An elbow housing, 101.6 mm in diameter, stands upright in a welded head, and the arm above it tries to tilt it with 1.2 kNm. This part ties the housing to the head at the upper level. It lies on the top edges of two side plates whose outer faces are 137 mm apart, centred on the housing's axis. The plates' front edges end 70 mm ahead of that axis. A second tie holds the housing about 54 mm lower, so each tie takes some 22 kN in its own plane, from any direction. The head is painted and works indoors. One per machine makes 150 a year.

The force lies in the part's own plane, so a flat plate does the job. It is 140 × 137 mm, flush with the side plates' outer faces and front edges, and lies on their full thickness for the welds.

The hole is 102 mm, 0.4 mm over the housing, so that the housing slides through and can be welded. The narrowest metal is beside the hole, 17.5 mm on each side. With 9.53 mm plate that makes 334 mm², and 22 kN gives 66 MPa, a modest stress next to a weld.

S355 is cut by laser, which makes outline and hole in one go. The corners have a 3 mm radius. At this size the plate goes through the tumbler to break its edges, and it is painted with the head.

The part in CadQuery (millimetres):

```python
"""Head top."""

import cadquery as cq

T10 = 9.53
WELD_PLAY = 0.4  # on the diameter of a hole that takes a welded piece
CHEEK_IN = 59
CHEEK_OUT = CHEEK_IN + T10
HEAD_OUTLINE = [(-210, 292), (-210, 122), (-30, -50), (18, -50), (47, -24), (47, 292)]
HEAD_FRONT = HEAD_OUTLINE[0][0]
ELBOW_X = -140
ELBOW_D = 101.6

result = (
    cq.Workplane("XY")
    .rect(2 * (ELBOW_X - HEAD_FRONT), 2 * CHEEK_OUT)
    .extrude(T10)
    .edges("|Z")
    .fillet(3)
    .faces(">Z")
    .workplane()
    .hole(ELBOW_D + WELD_PLAY)
)
```
